Close the upper rear of an aluminium cabinet, behind a laptop, and let the warm air out.

Datum: middle of the width, at the laptop shelf's top.
- Posts: inner faces at ±275 mm, up to 415 mm. Springy strips in their slots take sheet of 4.5 to 6 mm, 7.5 mm deep.
- Below: a rail with its top at −51 mm and a slot 12.5 mm deep.
- Above the posts: corner pieces, also at ±275 mm. A plate lies across at 427.5 mm.
- Fan inside, centred at (0, 270): 120 mm square, M5 threads 105 mm apart.
- Emergency stop for a 22.3 mm hole at (200, 340).

The panel slides in from above before that plate goes on. It must not bulge over a change of 30 K. It carries the 160 g fan and a hand's blow on the stop. 20 a year.

Flat 5 mm ABS suits the strips and needs no paint. A router cuts outline, holes and grille in one clamping, with no mould to pay for; a laser would melt the edges and give off hydrogen cyanide. A 3 mm cutter leaves radii of 1.5 mm in the two inner corners of the outline, which clear the corner pieces.

ABS grows about 0.07 mm per metre and kelvin more than aluminium. Over 30 K a width of 563 mm gains 1.2 mm, so I leave 1 mm in each strip: the panel reaches 6.5 mm into a channel of 7.5. It stands on the floor of the lower slot, and all its growth in height goes into 3 mm of room above.

The top is stepped. The full width ends 3 mm below the corner pieces, and a tongue 548 mm wide runs on between them to 3 mm under the plate. That closes the gap which a plain rectangle would leave.

Twelve slots of 88 × 4 mm, with 4 mm bars between, give the fan about 4,200 mm² of opening. Its screws pass through 6 mm holes.

The slots are narrow to keep fingertips off the fan, whose blades turn about 5 mm behind the panel's outer face. Six slots 8 mm wide would open about as much, but ISO 13857 asks for 20 mm behind those. Behind a slot 4 mm wide it asks for only 2 mm.

The model, in CadQuery:

```python
"""Back panel. Behind the laptop, with the fan's grille. y counts from the floor: the brief's datum, the laptop shelf's top, is at y = 680"""

import cadquery as cq


class Sizes:
    def __init__(self, name, slot):
        self.name = name
        self.slot = slot


PROFILE = 45
SIDE = 320
SHELF_Z = 680
DECK_Z = 1140
HALF = PROFILE / 2
INNER = SIDE - PROFILE
POST_TOP = DECK_Z - PROFILE
SHELF_T = 6
PANEL_T = 5
PANEL_GROWTH = (1, 3)
EDGING_DEPTH = 8.3
EDGING_WALL = 0.8
SUPPORT_T = 20
SUPPORT_Z = DECK_Z - HALF + SUPPORT_T / 2
SHELF_RAIL_Z = SHELF_Z - SHELF_T - HALF
CROSS_RAIL_Z = SHELF_RAIL_Z - PROFILE
SQUARE_45 = Sizes("45 x 45", slot=(8.2, 3.5, 17, 8, 12.5, 9))
PANEL_IN = (EDGING_DEPTH - EDGING_WALL - PANEL_GROWTH[0], SQUARE_45.slot[4] - PANEL_GROWTH[1])  # into a post; the second value is not used here
FAN_Z = 950
FAN_PITCH = 105
BACK_STOP_AT = (200, 1020)
STOP_HOLE = 22.3


def sheet(x, y):
    """A rectangle between two x and two y, as thick as the panel."""
    return (
        cq.Workplane("XY")
        .moveTo(sum(x) / 2, sum(y) / 2)
        .rect(x[1] - x[0], y[1] - y[0])
        .extrude(PANEL_T)
    )


panel = sheet(
    (-INNER - PANEL_IN[0], INNER + PANEL_IN[0]),
    (CROSS_RAIL_Z + HALF - SQUARE_45.slot[4], POST_TOP - PANEL_GROWTH[1]),
).union(
    sheet(
        (PANEL_GROWTH[0] - INNER, INNER - PANEL_GROWTH[0]),
        (SHELF_Z, SUPPORT_Z - SUPPORT_T - PANEL_GROWTH[1]),
    )
)

result = (
    panel
    .pushPoints([BACK_STOP_AT])
    .circle(STOP_HOLE / 2)
    .cutBlind(PANEL_T)
    .center(0, FAN_Z)
    .rarray(FAN_PITCH, FAN_PITCH, 2, 2)
    .circle(6 / 2)
    .cutBlind(PANEL_T)
    .rarray(1, 8, 1, 12)
    .slot2D(88, 4)  # 4 wide at most, to keep fingertips off the fan's blades
    .cutBlind(PANEL_T)
)
```
